- Job: hold a pump's glass cylinder down in its socket, shut in its O-ring, and guard the glass while the piston stays visible.
- Heights count from the socket's top face.
- Socket: M30 x 1 outside, down to a deck at -9.5 mm. Its mouth widens from 25.5 mm at -1.6 to 26.7 mm at 0. The O-ring, 22 x 2, lies just under -1.6.
- Glass: 23 mm outside, standing up to +85. The O-ring sits in a groove round it, 22.3 mm in diameter and 2.4 mm wide, from -3.7 to -1.3, and so holds the glass down when it is itself shut in.
- A head is lowered over the sleeve and turns round it. Its bore is 34.4 mm up to +7, then 29.2 mm up to +57. Its window shows the glass from +13 to +52.
- Load: 2.5 bar under glass and ring, between 17 and 25.5 mm diameter, lifts them with 71 N.
- Splashes of dilute acid, alkali and ethanol; steam at 121 °C with the glass.
- 3,000 a year.

The sleeve has to be a nut, a seal retainer and a see-through guard at once. PMP lets the piston show and bears steam at 121 °C. It is injection moulded on an unscrewing core, which forms the thread; a pin from the other end forms the long bore, and the two meet at the nose.

The thread is 8.5 mm long. Even if half of it carries the 71 N, the shear is 71 / (π x 30 x 4.25) = 0.2 MPa. Inside it a nose reaches 1.6 mm down into the socket's mouth and closes the O-ring's room, while the face round it seats on the socket.

The bore opens from 23.4 to 24.4 mm, so it never grips the glass and leaves the pin easily. The tube is at most 28.2 mm outside, 0.5 mm clear of the head all round. Its wall thins from about 2.4 to 1.4 mm. At 64 mm overall it ends at +55.5, above the window.

The part in build123d (millimetres):

```python
"""Guard sleeve. Here z = 0 is its lower edge, 8.5 mm under the socket's top face."""

from build123d import *

SOCKET_R = 15
SOCKET_TOP = 27.5
DECK_TOP = 18
CYLINDER_D = 23
SOCKET_GLAND, SOCKET_LEAD = 25.5, 1.6
SLEEVE_R, SLEEVE_H, SLEEVE_WALL, SLEEVE_NUT, SLEEVE_AT = 14, 64, 1.4, 16.7, DECK_TOP + 1


def outline(*points, plane=Plane.XZ):
    """A closed sketch through (u, v), or (u, v, corner radius)."""
    with BuildSketch(plane) as sketch:
        Polygon(*[p[:2] for p in points], align=None)
        for u, v, *radius in points:
            if radius:
                fillet(sketch.vertices().sort_by_distance((u, v, 0))[0], radius[0])
    return sketch.sketch


step, lean, inside = SOCKET_TOP - SLEEVE_AT, 0.5, CYLINDER_D / 2 + 0.2
with BuildPart() as sleeve:
    revolve(outline((SOCKET_R, 0), (SLEEVE_NUT, 0), (SLEEVE_NUT - 0.15, step + 1.4), (SLEEVE_R + 0.1, step + 2.5), (inside + lean + SLEEVE_WALL, SLEEVE_H), (inside + lean, SLEEVE_H),
                    (inside, step - SOCKET_LEAD), (SOCKET_GLAND / 2 - 0.1, step - SOCKET_LEAD), (SOCKET_GLAND / 2 + 0.3, step), (SOCKET_R, step)), Axis.Z)  # screws on the socket; its nose shuts the cylinder's O-ring in

result = sleeve.part
```
